Inside a field robot's body, a partition separates the battery from the front electronics and carries two units. The body is a channel 412 mm wide inside, with 2 mm thick sides 268.5 mm high and 2 mm inner corner radii. Positions are (across, up from the floor). A 150 × 97 mm motor drive, which sheds heat through its base, is centred at (0, 63) with M4 screws at ±70, ±35. A 180 × 130 mm radio receiver is centred at (0, 177) with M4 screws at ±80, ±60.

M5 screws come through both sides 18 mm in front of the units' seat, at heights 113 and 143. Cables pass at (±140, 213) in grommets for a 35 mm hole in 3 mm sheet. There are 33 mm free behind the seat. The partition goes in from above with its units on. 100 a year.

The drive's heat decides the material: 3 mm 5052 aluminium, left bare, spreads it and passes it to the sides. The sheet also suits the grommets. It is laser-cut and folded into a shallow channel, with both flanges turned forward to meet the side screws.

At 411 mm wide it drops in with 0.5 mm of play on each side. The screws then pull the thin body sides on to the flanges. All threads are press-in nuts, because there is no room for a spanner once it is in: M4 behind the units and M5 in the flanges.

The plate stands on two feet, 40 mm wide and 3 mm high. They keep its square lower corners above the body's 2 mm bend radii, so it sits on the flat floor. Above the feet it is 242 mm high.

The receiver's two upper nuts set that height. An M4 press-in nut needs about 7 mm to the edge, or the edge bulges and the nut holds badly. A plate 240 mm high would leave them only 6 mm; 242 mm gives them 8 mm and still ends well below the top of the body's sides.

The part in build123d (millimetres):

```python
"""Front bulkhead. x runs across and y up from the ground, with the body's floor at y = 187. The units' seat lies on z = 0 and faces +z."""

import math
from build123d import *

BODY_W = 416
FLOOR_Z = 185
SHEET = 2
FLOOR_TOP, INSIDE_W = FLOOR_Z + SHEET, BODY_W - 2 * SHEET
CLINCH = {4: (5.4, 7.9), 5: (6.4, 8.7)}  # self-clinching nuts: shank, body
SIDE_SCREW_X, SIDE_SCREW_Z = 137, (300, 330)
BULKHEAD_X, BULKHEAD_T, BULKHEAD_Z0, BULKHEAD_Z1, BULKHEAD_FLANGE = 119, 3, 190, 432, 29  # the top edge lies 8 above the receiver's upper nuts
BULKHEAD_W, FOOT_U, FOOT_W = INSIDE_W - 1, 150, 40
DRIVE_AT, DRIVE_HOLES = (0, 250), [(u, v) for u in (-70, 70) for v in (-35, 35)]
RECEIVER_AT, RECEIVER_HOLES = (0, 364), [(u, v) for u in (-80, 80) for v in (-60, 60)]
GROMMET_U, GROMMET_Z, GROMMET_D = 140, 400, 35
FRONT_UNITS = [(DRIVE_AT, DRIVE_HOLES), (RECEIVER_AT, RECEIVER_HOLES)]
SIDES = (-1, 1)


def unit_holes(units):
    return [(u + du, v + dv) for (u, v), holes in units for du, dv in holes]


def outline(*corners, plane=Plane.XZ):
    """A polygon, by default on the XZ plane. A third number chamfers that corner or, if negative, rounds it."""
    with BuildSketch(plane) as shape:
        with BuildLine():
            Polyline(*[c[:2] for c in corners], close=True)
        make_face()
        for x, y, edge in [c for c in corners if len(c) == 3]:
            corner = shape.vertices().sort_by_distance((x, y, 0))[0]
            chamfer(corner, edge) if edge > 0 else fillet(corner, -edge)
    return shape.sketch


def channel_section(width, base, tips, t, plane):
    """A U of sheet, bent at one thickness: its back lies at base, and its legs end at tips."""
    w, way = width / 2, math.copysign(1, tips - base)
    return outline((-w, tips), (-w, base, -2 * t), (w, base, -2 * t), (w, tips), (w - t, tips), (w - t, base + way * t, -t), (t - w, base + way * t, -t), (t - w, tips), plane=plane)


GROMMETS = [(k * GROMMET_U, GROMMET_Z) for k in SIDES]
FLANGE_HOLES = [(z, SIDE_SCREW_X - BULKHEAD_X, CLINCH[5][0]) for z in SIDE_SCREW_Z]
FRONT_BULKHEAD_HOLES = [*[(at, CLINCH[4][0]) for at in unit_holes(FRONT_UNITS)], *[(at, GROMMET_D) for at in GROMMETS]]


def bulkhead_feet():
    with BuildSketch() as feet:
        with Locations(*[(k * FOOT_U, FLOOR_TOP) for k in SIDES]):
            Rectangle(FOOT_W, BULKHEAD_Z0 - FLOOR_TOP, align=(Align.CENTER, Align.MIN))
    return feet.sketch


holes = FRONT_BULKHEAD_HOLES

with BuildPart() as plate:
    extrude(channel_section(BULKHEAD_W, -BULKHEAD_T, BULKHEAD_FLANGE, BULKHEAD_T, Plane.XZ.offset(-BULKHEAD_Z0)), BULKHEAD_Z1 - BULKHEAD_Z0, dir=(0, 1, 0))
    extrude(bulkhead_feet(), -BULKHEAD_T)
    for at, d in holes:
        with Locations(at):
            Hole(d / 2)
    for y, z, d in FLANGE_HOLES:
        with Locations(Location((0, y, z), (0, 90, 0))):
            Hole(d / 2)

result = plate.part
```
